Dark windows for the cabin of a small toy car, seen from outside through three openings in its roof. 50,000 a year; indoor use, no load but handling.

Datum: middle of the body's sill; x sideways, y rearward, z up, in mm.

- Roof skin 1.6 thick. Outer surface at y: roof edge x, z; height on the centre line:
 −45: 25.4, 16.6; 21
 −32: 24, 23.2; 26.6
 −21.5: 21.2, 28.8; 31.2
 −11: 18.4, 33.2; 34.8
 2: 17.8, 35; 36.4
 18: 17.4, 34.6; 35.8
- Across the car the roof is an arc from edge to edge. Below the edges the sides are straight, and from y = −21.5 to 18 they lean out 0.6 mm for each mm down. The side openings lie in them.
- Windscreen opening (x, y), mirrored: (0, −38.2), (12, −36.6), (22.4, −31), (19.4, −21), (16.6, −11.6), (0, −13).
- Side openings, each side: (24.3, −20.5), (23.6, 8), (19.4, 3), (19.8, −9), (23, −20.5).
- The windows look nearly flush, and the windscreen carries two wipers.
- It goes in from below.

Three loose panes would mean three pieces to align and glue, so I make one insert that lies under the roof, with the panes standing up from it into the openings. It is injection moulded in smoked polystyrene, which is clear, cheap and easily glued to the body.

The insert follows the inside of the roof with 0.06 mm for glue and is about 1.3 mm thick. It ends at y = 13, which leaves 5 mm of gluing land behind the side windows, and at y = −40.2, 2 mm ahead of the windscreen. The panes have 0.15 mm of play all round and stop 0.3 mm below the outer skin, so they look flush and don't stand proud.

The wipers are bars 1.1 mm wide, moulded 0.7 mm above the windscreen. The rear is left open, and the mould's core rises into it.

CAD program (build123d, mm):

```python
"""Glazing. A smoked insert under the roof, whose three panes rise into the windows."""

import math
from functools import cache
from build123d import *

WALL = 1.6
DRAFT = 1.0


def outline(points, r=0):
    """A polygon, its corners rounded by r."""
    area = sum(a[0] * b[1] - a[1] * b[0] for a, b in zip(points, points[1:] + points[:1]))
    with BuildSketch() as sketch:
        Polygon(*(points if area > 0 else points[::-1]), align=None)
        if r:
            fillet(sketch.vertices(), r)
    return sketch.face()


def oblong(x0, x1, y0, y1, r=0):
    return outline([(x0, y0), (x1, y0), (x1, y1), (x0, y1)], r)


def hull(*circles):
    """The belt round circles (x, y, r) that are listed anticlockwise."""
    ways = [math.atan2(b[1] - a[1], b[0] - a[0]) - math.acos((a[2] - b[2]) / math.dist(a[:2], b[:2])) for a, b in zip(circles, circles[1:] + circles[:1])]
    on = lambda c, way: (c[0] + c[2] * math.cos(way), c[1] + c[2] * math.sin(way))
    with BuildSketch() as sketch:
        with BuildLine():
            for k, c in enumerate(circles):
                ThreePointArc(on(c, ways[k - 1]), on(c, ways[k - 1] + (ways[k] - ways[k - 1]) % math.tau / 2), on(c, ways[k]))
                Line(on(c, ways[k]), on(circles[(k + 1) % len(circles)], ways[k]))
        make_face()
    return sketch.face()


def bar(a, b, w):
    return hull((*a, w / 2), (*b, w / 2))


def drawn(face, z0, z1, edge=0, taper=DRAFT, ridge=None):
    """A sketch drawn from z0 to z1, narrowing by the draft; its far edges, or those along the ridge, are rounded."""
    with BuildPart() as feature:
        extrude(face, amount=abs(z1 - z0), dir=(0, 0, 1))
        if taper:
            draft(feature.faces().sort_by(Axis.Z)[1:-1], Plane.XY, taper)
        if edge:
            rim = feature.faces().sort_by(Axis.Z)[-1].edges()
            fillet(rim.filter_by(ridge) if ridge else rim, edge)
    solid = feature.solid()
    return (solid if z1 > z0 else solid.mirror(Plane.XY)).moved(Pos(0, 0, z0))


def pad(faces, z0, z1, edge=0, taper=DRAFT, ridge=None, mode=Mode.ADD):
    add([drawn(f, z0, z1, edge, taper, ridge) for f in (faces if isinstance(faces, list) else [faces])], mode=mode)


def inset_outline(points, inset):
    with BuildSketch() as sketch:
        add(outline(points))
        offset(amount=-inset, kind=Kind.INTERSECTION)
    return sketch.face()


CABIN_ROWS = [(-45, 25.4, 16.6, 21), (-32, 24, 23.2, 26.6), (-21.5, 21.2, 28.8, 31.2), (-11, 18.4, 33.2, 34.8), (2, 17.8, 35, 36.4), (18, 17.4, 34.6, 35.8), (40, 16, 31.4, 32.4), (62, 15, 24.4, 25.2)]
CABIN_FOOT, TUMBLEHOME = 15.5, 0.6
CABIN_PLAN = [(28.4, -44), (28.4, 56), (23, 61)]
WINDSCREEN = [(0, -38.2), (12, -36.6), (22.4, -31), (19.4, -21), (16.6, -11.6), (0, -13)]
SIDE_WINDOW = [(24.3, -20.5), (23.6, 8), (19.4, 3), (19.8, -9), (23, -20.5)]
SCREEN_WIPERS = [((-12, -34.4), (0.6, -36.6)), ((-0.6, -34.2), (12.4, -35))]
GLAZING_FOOT = 20.4
GLAZING_END = 13


def both_sides(points):
    return points + [(-x, y) for x, y in points[::-1] if x]


@cache
def cabin(inset):
    sections = []
    for y, x, z, top in CABIN_ROWS:
        foot = CABIN_FOOT - 2 - inset
        edge, base = Vector(x - inset * 0.5, y, z - inset * 1.08), Vector(x + (z - foot) * TUMBLEHOME * min((z - CABIN_FOOT) / 12, 1) - inset * 1.2, y, foot)
        other = lambda p: Vector(-p.X, p.Y, p.Z)
        sections.append(Wire([Edge.make_line(base, edge), Edge.make_three_point_arc(edge, (0, y, top - inset * 1.08), other(edge)), Edge.make_line(other(edge), other(base)), Edge.make_line(other(base), base)]))
    with BuildPart() as body:
        add(Solid.make_loft(sections))
        pad(inset_outline(both_sides(CABIN_PLAN), inset) if inset else outline(both_sides(CABIN_PLAN)), CABIN_FOOT - inset, 40, mode=Mode.INTERSECT)
    return body.solid()


def window_outlines(inset=0):
    panes = [both_sides(WINDSCREEN), SIDE_WINDOW, [(-x, y) for x, y in SIDE_WINDOW]]
    return [inset_outline(points, inset) if inset else outline(points) for points in panes]


with BuildPart() as panes:
    pad(window_outlines(0.15), GLAZING_FOOT, 40, taper=0)
    add(cabin(0.3), mode=Mode.INTERSECT)
with BuildPart() as wipers:
    pad([bar(a, b, 1.1) for a, b in SCREEN_WIPERS], GLAZING_FOOT, 40, taper=0)
    add(cabin(0.3).moved(Pos(0, 0, 0.7)), mode=Mode.INTERSECT)
with BuildPart() as part:
    add(cabin(WALL + 0.06))
    pad(oblong(-25.6, 25.6, -40.2, GLAZING_END, 2), GLAZING_FOOT, 40, mode=Mode.INTERSECT)
    add([panes.part, wipers.part])
    add(cabin(WALL + 1.3), mode=Mode.SUBTRACT)

result = part.part
```
